A ball bearing, 30 × 42 × 7, sits flush in the rear face of a turned shield in a robot joint. Your part keeps its outer ring from walking out when the gear pushes the shaft back; the push is light and purely axial.

The datum is the shield's rear face and the bearing's axis. The shield has three M2.5 threads at radius 25.5, at 0°, 120° and 240°. The bearing's rings part at Ø34, and the inner one turns at 3,030 rpm. The motor's windings begin 4 mm behind the face, from radius 23 outward, and whatever holds your part must stay clear of them too. The shield's face is flat out to Ø67.

It runs dry and indoors. Each arm takes three, so 3,000 a year.

All this asks for is a flat ring, so it is laser cut from 1.5 mm 5052 sheet, with no second operation.

The bore is 39 mm. It covers 1.5 mm of the bearing's outer ring all round and stays 2.5 mm clear of the turning inner one. The outside is 59 mm, which leaves 2.5 mm of metal beyond each 2.9 mm screw hole.

Thickness is settled by the windings. With button heads 1.4 mm high, the stack is 2.9 mm, and 1.1 mm of air remains. Cap heads, 2.5 mm high, would just touch the windings.

The model, in CadQuery:

```python
"""Bearing retainer large."""

import cadquery as cq

CLEAR = {2: 2.4, 2.5: 2.9, 3: 3.4, 4: 4.5, 8: 9}


class Rear:
    """Sizes of a joint's bearings, brake, encoders and drive board."""

    def __init__(self, name, bearing_d, retainer_r):
        self.name = name
        self.bearing_d = bearing_d
        self.retainer_r = retainer_r


BIG = Rear("large", bearing_d=42, retainer_r=25.5)
RETAINER = 1.5
POST_ANGLES = (0, 120, 240)

RETAINER_SCREW = 2.5


def retainer_d(r):
    return 2 * r.retainer_r + 8


def make_bearing_retainer(r):
    return (
        cq.Workplane("XY")
        .circle(retainer_d(r) / 2)
        .circle((r.bearing_d - 3) / 2)
        .polarArray(r.retainer_r, POST_ANGLES[0], 360, len(POST_ANGLES))
        .circle(CLEAR[RETAINER_SCREW] / 2)
        .extrude(RETAINER)
    )


result = make_bearing_retainer(BIG)
```
